Two push buttons sit on top of each hand grip of a rescue buoy. We want a dark, soft pad under them, so that a casualty finds them by sight and touch and their heads bed without rocking.

Datum: x aft from the nose, y out from the centre line, on the grip's flat top. The buttons stand at (226, 217) and (242, 239). Each has an M12 barrel and a 14 mm head, and screws into a bush in the grip. A lip in the bush stops the head 1.7 mm above the grip's top. The grip's outer edge follows (138, 98), (228, 262) and (301, 294), with R70 in plan at the middle one, and is rounded R8 downward. Inboard, the hull's side passes about (201, 182) and (261, 214). Aft, the edge of the hand opening runs from (263, 196) to (273, 243) and is rounded R8 too.

One pattern should serve both grips, which are mirror images. Salt water, sun, finger loads of a few newtons. 2,000 a year.

This is a flat piece, so a steel-rule die cuts it from EPDM sheet and no mould is needed. With the same face on both sides, it turns over to fit the other grip.

The sheet is 2 mm thick. The button heads stop at 1.7 mm, so each clamps the pad by 0.3 mm: enough to bed the head and hold the pad, without rubber bulging out. The two 12 mm holes fit the barrels closely and locate the pad; two of them keep it from turning. They don't hold its rim, though: a 14 mm head overlaps a 12 mm hole by only 1 mm all round, and the forward tip reaches 24 mm past the nearest head, where well under 1 N lifts 2 mm rubber. So the pad is also glued down out to its edge, with cyanoacrylate and a polyolefin primer on both the rubber and the polyethylene grip. The glue goes on at assembly, on whichever face lies down, so one pattern still serves both grips. It sets in seconds, so two dummy barrels in the bushes guide the pad into place, and it is spread no nearer than 3 mm to the holes, to keep it out of the threads. No further screws are needed.

The outline follows the grip's curve and stays 8 to 11 mm inside its outer edge, clear of the R8 rounding, so the rim lies flat and, once it is glued, a thumb can't easily lift it. The corners are rounded by 2 to 3 mm for the same reason.

The part in CadQuery (millimetres):

```python
"""Keypad, glued to the grip out to its edge: cyanoacrylate, with polyolefin primer on rubber and grip."""

import cadquery as cq

KEYPAD_T = 2
KEYPAD_OUTLINE = [(201, 192, 2), (221, 233, 60), (246, 261, 3), (261, 247, 3), (260, 221, 3)]
GRIP_KEYS = [(226, 217), (242, 239)]


pad = (
    cq.Workplane("XY")
    .polyline([c[:2] for c in KEYPAD_OUTLINE])
    .close()
    .pushPoints(GRIP_KEYS)
    .circle(6)
    .extrude(KEYPAD_T)
)
for x, y, radius in KEYPAD_OUTLINE:
    pad = pad.edges(cq.selectors.NearestToPointSelector((x, y, KEYPAD_T / 2))).fillet(radius)

result = pad
```
